- The operator guides a balanced glass gripper by it, with either hand, high or low, in gloves.
- Datum: the gripper's turning axis. The handle lies in one plane, 276 mm behind the glass.
- It is carried by a bracket whose outer faces are 49 mm either side of the axis; its ends meet them 144 mm above the axis. The bracket reaches down to 46 mm under it.
- Two button boxes, 45 mm square and 100 mm long, are welded to its inner sides, centred 5 and 55 mm above the axis.
- A hose support is welded to the middle of its lowest part.
- Load: 50 N in normal use; 300 N when someone shoves against the parked brakes.
- 150 a year.

A closed loop offers a grip at the sides and below, and it has no free end to catch on a rack. It is one tube with four equal bends of 40 mm radius.

Width comes from the hands. With the sides at 205 mm from the axis, a button box still leaves 100 mm to the bracket, enough for a glove. The lower bar runs 222 mm under the axis, which leaves 165 mm of free height below the bracket.

Tube of 22 x 2 mm is comfortable to hold. The worst shove is 300 N on the lower bar, 366 mm under the fixed ends. Each side takes half: 55 Nm over 577 mm³ is 95 MPa, so S355 has more than three times in hand.

Both ends are cut square and welded straight onto the bracket's faces.

The part in build123d (millimetres):

```python
"""Handle."""

from build123d import *

FAR = (0, 1, 0)
BRACKET_GAP = 90
BRACKET_T = 4
HANDLE_D = 22
HANDLE_WALL = 2
HANDLE_BEND_R = 40
HANDLE_W = 410
HANDLE_TOP = 144
HANDLE_FOOT = -222
HANDLE_ROOT = BRACKET_GAP / 2 + BRACKET_T
HANDLE_LINE = [(HANDLE_ROOT, HANDLE_TOP), (HANDLE_W / 2, HANDLE_TOP), (HANDLE_W / 2, HANDLE_FOOT), (-HANDLE_W / 2, HANDLE_FOOT), (-HANDLE_W / 2, HANDLE_TOP), (-HANDLE_ROOT, HANDLE_TOP)]


def annulus(outside, inside, plane=Plane.XY):
    with BuildSketch(plane, mode=Mode.PRIVATE) as section:
        Circle(outside / 2)
        Circle(inside / 2, mode=Mode.SUBTRACT)
    return section.sketch


def bent_tube(line, radius, d, wall):
    with BuildLine(Plane.XZ, mode=Mode.PRIVATE) as path:
        FilletPolyline(*line, radius=radius)
    (x0, z0), (x1, z1) = line[:2]
    sweep(annulus(d, d - 2 * wall, Plane((x0, 0, z0), x_dir=FAR, z_dir=(x1 - x0, 0, z1 - z0))), path.wire())
    return path.wire()


with BuildPart() as piece:
    bent_tube(HANDLE_LINE, HANDLE_BEND_R, HANDLE_D, HANDLE_WALL)

result = piece.part
```
